Staff run a serving robot from its back, where this cover carries all the controls. Positions are in mm from the robot's centre line and the floor.

- Opening: a flat, egg-shaped cut in the torso. Its outer edge runs from 809 to 1,140 high and is 270 wide at 1,014. The cover closes it from outside.
- Four supports with M4 threads, flush with its inner face: ±70, 893 and ±108, 1,058.
- Touch panel: body 172 × 106, bezel 196 × 126, M3 threads at 184 × 114.
- Four round controls with M22 necks in 22.3 holes: a stop button with a 40 head, two push buttons and a charging socket. Their nuts are 27 across flats.
- The stop button gets a slap of 100 N.
- Comes off as one unit for service; wiped daily.
- 200 a year.

A flat opening lets the cover be flat too: one laser-cut sheet of 2 mm 5052 aluminium, powder-coated, with no bends. It is light to hold while its leads are unplugged, and doesn't rust where hands and cloths rub the coating.

The outline follows the torso's own curve at the cut, so the edge lines up with the shell.

The panel sits centrally at 1,018 mm, where the opening is widest, in a 173 × 107 mm window. Its bezel leaves the upper support screws free. The controls fit in the narrowing part below, two at ±40, 915 mm and two at ±25, 862 mm. The stop button's head stays 20 mm below the bezel, so a slap doesn't land on the screen.

Between the lower supports, 140 mm apart, 100 N on that button bends the sheet by about 2,360 N mm. A strip only 40 mm wide would carry this at 88 MPa.

The model, in build123d:

```python
"""Hatch. Covers the flat in the back. Its y is the height above the floor."""

import functools
from math import atan2, copysign, cos, degrees, pi, radians, sin
from build123d import *

TORSO = ((112, 652), 17, (290,), (290, 0), (280, -17), (72, -79), (600, -87), (8,), (12, 0), (12,))
WAIST_Z = 668
HATCH_Y = 160  # the torso is trimmed flat this far behind its centre line, for this hatch
SHEET = 2
CLEAR = {3: 3.4, 4: 4.5, 5: 5.5, 6: 6.6, 8: 9}
NECK_TOP = 1222
HATCH_POSTS = ((70, 893), (108, 1058))
PANEL_Z = 1018
PANEL_BODY = (172, 106, 28)
PANEL_SCREW = (92, 57)
BUTTONS, BUTTON_HOLE = ((40, 915), (25, 862)), 22.3  # hole to IEC 60947-5-1
SIDES = (-1, 1)


def corners(x, y):
    return [(a * x, b * y) for b in SIDES for a in SIDES]


def meridian(profile, inset=0):
    """A profile's edges in the XZ plane, inset below the outer surface."""
    (r, z), lean, *steps = profile
    out = lambda a: Vector(cos(radians(a)), 0, -sin(radians(a)))
    point, edges = Vector(r, 0, z) - out(lean) * inset, []
    for size, *end in steps:
        if end:
            radius = copysign(size, lean - end[0]) - inset
            edges.append(Edge.make_three_point_arc(*(point + (out(a) - out(lean)) * radius for a in (lean, (lean + end[0]) / 2, end[0]))))
            lean = end[0]
        else:
            edges.append(Edge.make_line(point, point + Vector(sin(radians(lean)), 0, cos(radians(lean))) * size))
        point = edges[-1] @ 1
    return edges


@functools.cache
def spot(profile, z):
    """Radius and lean of the outer surface at a height."""
    edge = next(e for e in meridian(profile) if (e @ 1).Z >= z)
    low, high = 0, 1
    while high - low > 1e-7:
        middle = (low + high) / 2
        low, high = (middle, high) if (edge @ middle).Z < z else (low, middle)
    return (edge @ low).X, degrees(atan2((edge % low).X, (edge % low).Z))


def mirrored(points):
    return [(side * x, y) for x, y in points for side in SIDES]


heights = [z for z in range(WAIST_Z + 2, NECK_TOP - 70, 2) if spot(TORSO, z)[0] > HATCH_Y]
low, high = heights[0], heights[-1]
levels = [(low + high) / 2 - (high - low) / 2 * cos(k * pi / 10) for k in range(1, 10)]
half = [((spot(TORSO, z)[0] ** 2 - HATCH_Y**2) ** 0.5, z) for z in levels]
with BuildPart() as hatch:
    with BuildSketch():
        with BuildLine():
            Spline((0, low), *half, (0, high), *[(-x, z) for x, z in reversed(half)], periodic=True)
        make_face()
        with Locations((0, PANEL_Z)):
            RectangleRounded(PANEL_BODY[0] + 1, PANEL_BODY[1] + 1, 2, mode=Mode.SUBTRACT)
            with Locations(*corners(*PANEL_SCREW)):
                Circle(CLEAR[3] / 2, mode=Mode.SUBTRACT)
        with Locations(*mirrored(BUTTONS)):
            Circle(BUTTON_HOLE / 2, mode=Mode.SUBTRACT)
        with Locations(*mirrored(HATCH_POSTS)):
            Circle(CLEAR[4] / 2, mode=Mode.SUBTRACT)
    extrude(amount=SHEET)

result = hatch.part
```
